Eight M8 screws fix a thin steel gear cup to an output ring, and this part lies under their heads inside the cup. It spreads their force, centres cup and ring on each other, and holds four dowels.

Datum: the cup's inside floor. The cup's boss is 3.2 thick and 52 across, with a 26 H7 bore; the output ring's 26 H7 bore follows, and a sealing cap starts 6 mm past the floor. Outside the boss the floor is only 0.5 thick and must flex freely.

The screws sit on a 40 circle with 13 mm heads 8 high, which bear out to 12 across, and pull 23 kN each. The 4 x 14 dowels sit on a 35 circle, midway between screws; they must stay fixed in this part and take 2 kN each in a collision. A spinning hub ends 16.8 in front of the floor. 3,000 a year, running in grease.

Under a head that bears out to 12, round an 8.5 hole, the pressure is 23,000/56 = 410 MPa, so I use tempered 42CrMo4, turned from bar and drilled.

The disc is 4 thick, which with the 8 mm heads leaves 4.8 mm to the hub. It is 56 across, but a 2.5 radius on its rim ends the contact at 51, inside the 52 boss, so the thin floor beyond can flex.

The spigot is 25.98 across and 6 long. It passes through the 3.2 boss and enters the output ring by 2.8, which centres both on one turned surface and stops where the cap begins.

The dowel holes are reamed to 3.98 for a press fit, and placed within 0.015 so that the four dowels share a collision. On their 35 circle they lie partly under the screw heads, which keep them from backing out.

The model, in FreeCAD:

```python
"""Clamp ring. z = 0 is the face under the screw heads; the cup's inside floor is at z = 4, and the spigot points up from there."""

import math

import FreeCAD as App
import Part
from FreeCAD import Vector

EDGE = 0.5  # usual chamfer and lead-in
SMALL_EDGE = 0.3
ROOT = 0.4  # radius at the foot of a shoulder
PILOT_PLAY = 0.02  # comes off every spigot
CENTRE_BORE = 26  # H7, through cup and output ring
CUP_SCREWS = 8
CUP_CIRCLE = 40
CLAMP_D, CLAMP_T, CLAMP_ROUND, CLAMP_HOLE_D = 56, 4, 2.5, 8.5  # its round rim leaves the diaphragm free
CLAMP_SPIGOT_L, CLAMP_BORE = 6, 20
OUTPUT_HOLES = 8
OUTPUT_START = 180 / OUTPUT_HOLES
CUP_DOWELS = 4
CUP_DOWEL_CIRCLE = 35
CUP_DOWEL_TIGHT = 3.98


def half_section(corners):
    """What a turned piece is revolved from. A corner is square, and given as (diameter, z, "C" or "R", size) with a chamfer or a radius."""
    points = [Vector(d / 2, 0, z) for d, z, _, _ in corners]
    ends = []
    for i, (_, _, _, size) in enumerate(corners):
        corner = points[i]
        to_last = (points[i - 1] - corner).normalize()
        to_next = (points[(i + 1) % len(points)] - corner).normalize()
        ends.append((corner + to_last * size, corner + to_next * size))

    edges = []
    for i, (_, _, kind, size) in enumerate(corners):
        start, end = ends[i]
        edges.append(Part.LineSegment(ends[i - 1][1], start).toShape())
        if kind == "C":
            edges.append(Part.LineSegment(start, end).toShape())
        else:
            centre = start + end - points[i]
            middle = centre + (points[i] - centre).normalize() * size
            edges.append(Part.Arc(start, middle, end).toShape())
    return Part.Face(Part.Wire(edges))


def polar_holes(diameter, circle, count, start=0):
    """Cutters for a ring of through holes."""
    holes = []
    for i in range(count):
        angle = math.radians(start + i * 360 / count)
        base = Vector(circle / 2 * math.cos(angle), circle / 2 * math.sin(angle), -1)
        holes.append(Part.makeCylinder(diameter / 2, top + 2, base))
    return holes


spigot_d, top = CENTRE_BORE - PILOT_PLAY, CLAMP_T + CLAMP_SPIGOT_L
section = half_section([
    (CLAMP_BORE, 0, "C", SMALL_EDGE), (CLAMP_D, 0, "C", SMALL_EDGE), (CLAMP_D, CLAMP_T, "R", CLAMP_ROUND),
    (spigot_d, CLAMP_T, "R", ROOT), (spigot_d, top, "C", EDGE), (CLAMP_BORE, top, "C", SMALL_EDGE)])
ring = section.revolve(Vector(0, 0, 0), Vector(0, 0, 1), 360)
ring = ring.cut(polar_holes(CLAMP_HOLE_D, CUP_CIRCLE, CUP_SCREWS))
ring = ring.cut(polar_holes(CUP_DOWEL_TIGHT, CUP_DOWEL_CIRCLE, CUP_DOWELS, OUTPUT_START))

result = ring
Part.show(result)
```
